- The ring through which a corkscrew's metal collar stands on a glass wine bottle. It must protect the lip and centre the mouth.
- Datum: the collar's lower rim, heights upward.
- Collar pocket: 38.2 mm across at the rim, narrowing 1 degree a side up to a ledge at 12.4 mm. The ledge has a 26 mm opening. A groove 38.8 mm across runs round the pocket from 8.4 to 10.0 mm.
- The collar's rim is 41.6 mm across outside.
- Bottle: mouth 27 to 30 mm outside, its lip to stand at 4.5 mm.
- Corks 24 mm across pass up through it.
- Load: 450 N between lip and ledge, 900 N in overload.
- It must go in at any angle and stay in through years of hand washing, in contact with wine.
- 200,000 a year.

Glass needs something softer than metal against it, and wine and washing rule out much else, so this is injection-moulded HDPE.

The socket is 30.4 mm across, to accept the largest mouth, with a flared entry. Its flat seat carries the lip, and a 24.4 mm passage clears the cork. On a 27 mm lip the seat has about 105 mm², so 900 N gives 8.6 MPa.

A solid ring would be thick and sink as it cooled. I core it from above, leaving two walls about 2 mm thick that both stand on the collar's ledge. Below the core, round the bottle's mouth, the ring is still about 3.9 mm thick, so some sink must be expected there.

The outside is 0.1 mm tight, and twelve small ribs keep the grip if the ring shrinks. Since that can still go slack, two tongues 7 mm wide and 1.3 mm thick carry barbs that catch 0.4 mm deep in the groove. The groove runs all round, so any angle will do. A 1.2 mm flange covers the joint below the rim.

The part in CadQuery (millimetres):

```python
"""Liner. A ring with a flat seat for the bottle's lip, cored from above; both walls stand on the collar's ledge. Heights run upward from the collar's lower rim."""

import cadquery as cq
from math import radians, tan

SEAT_D, SEAT_H, SEAT_DRAFT = 38.2, 12.4, 1  # takes the liner
CATCH_D = 38.8
CATCH_Z = 8.4
LINER_D, LINER_OUT = 39.2, 1.2  # its flange stands out below the collar
LINER_WALL, LINER_TIGHT = 2, 0.1  # pressed into the collar
CRUSH_RIBS, CRUSH_H, CRUSH_W = 12, 0.2, 1.2  # still grip where the ring has shrunk small or the collar come out wide
TONGUE_W, TONGUE_T, TONGUE_ROOT = 7, 1.3, 0.8  # two tongues in the outer wall carry the barbs
TONGUE_BACK, TONGUE_GAP, TONGUE_DRAFT = SEAT_D / 2 - TONGUE_T, 1, 0.5
BARB_D, BARB_Z, BARB_L, BARB_LAND = CATCH_D - 0.1, CATCH_Z + 0.2, 1.3, 0.2  # snap 0.4 deep into the collar's groove
BOTTLE_Z = 4.5  # seat of the bottle's lip: with the corkscrew's wings raised, its worm's thread has just gone into the cork
MOUTH_D, MOUTH_LEAD = 30.4, 2  # centres a wine bottle's mouth of 27 to 30 mm
LINER_BORE = 24.4  # passes a 24 mm wine cork


def slope(angle):
    return tan(radians(angle))


def ring_pair(section, width, taper):
    """The front and back stretches of a ring with that section, their sides drafted from the tongues' root."""
    ring = cq.Workplane("XZ").polyline(section).close().revolve(360, (0, 0, 0), (0, 1, 0))
    stretch = cq.Workplane("XY", origin=(0, 0, TONGUE_ROOT)).rect(width, 2 * LINER_D).extrude(SEAT_H, taper=taper)
    return ring.intersect(stretch)


def tongue_pockets():
    """The room in which the liner's tongues stand and bend."""
    inner, outer, floor = TONGUE_BACK - TONGUE_GAP, LINER_D / 2, BOTTLE_Z + LINER_WALL
    section = [(inner, TONGUE_ROOT), (outer, TONGUE_ROOT), (outer, SEAT_H), (inner - 1, SEAT_H), (inner - 1, floor), (inner - 0.1, floor)]
    return ring_pair(section, TONGUE_W + 2 * TONGUE_GAP, -TONGUE_DRAFT)


lean = slope(SEAT_DRAFT)
wide, floor, bore = (SEAT_D + LINER_TIGHT) / 2, BOTTLE_Z + LINER_WALL, LINER_BORE / 2
flange, top = [(LINER_D / 2, -LINER_OUT), (LINER_D / 2, -0.1), (wide, -0.1)], (wide - SEAT_H * lean, SEAT_H)
mouth = [(bore, BOTTLE_Z), (MOUTH_D / 2, BOTTLE_Z), (MOUTH_D / 2 + 0.1, MOUTH_LEAD - LINER_OUT), (wide - LINER_WALL, -LINER_OUT)]
hollow = [(top[0] - LINER_WALL, SEAT_H), (top[0] - LINER_WALL - 0.1, floor), (bore + LINER_WALL + 0.3, floor), (bore + LINER_WALL + 0.2, SEAT_H)]

outline = [*mouth, *flange, top, *hollow, (bore + (SEAT_H - BOTTLE_Z) * lean, SEAT_H)]
rounded = [cq.Vector(*p) for p in (top, *mouth[1:], *hollow[1:3])]
section = (
    cq.Sketch()
    .polygon([*outline, outline[0]])
    .vertices()
    .filter(lambda v: any((v.Center() - p).Length < 1e-3 for p in rounded))
    .fillet(0.8)
    .reset()
)
liner = cq.Workplane("XZ").placeSketch(section).revolve(360, (0, 0, 0), (0, 1, 0))

rib_sections = []
for z, high in ((-LINER_OUT / 2, CRUSH_H), (SEAT_H - 4, CRUSH_H), (SEAT_H - 1, -0.1)):
    crest = wide - z * lean + high
    foot = crest - 3 * CRUSH_H
    rib_sections.append(
        cq.Wire.makePolygon(
            [cq.Vector(crest, 0, z), cq.Vector(foot, CRUSH_W / 2, z), cq.Vector(foot, -CRUSH_W / 2, z)],
            close=True,
        )
    )
rib = cq.Workplane(obj=cq.Solid.makeLoft(rib_sections, True))
for i in range(CRUSH_RIBS):
    liner = liner.union(rib.rotate((0, 0, 0), (0, 0, 1), (i + 0.5) * 360 / CRUSH_RIBS))

liner = liner.cut(tongue_pockets())
root, neck, tip = [(SEAT_D / 2 - z * lean, z) for z in (TONGUE_ROOT, BARB_Z, BARB_Z + BARB_L)]
back = [(TONGUE_BACK + (z - TONGUE_ROOT) * slope(TONGUE_DRAFT), z) for _, z in (tip, root)]
liner = liner.union(
    ring_pair([root, neck, (BARB_D / 2, BARB_Z), (BARB_D / 2, BARB_Z + BARB_LAND), tip, *back], TONGUE_W, TONGUE_DRAFT)
)

result = liner
```
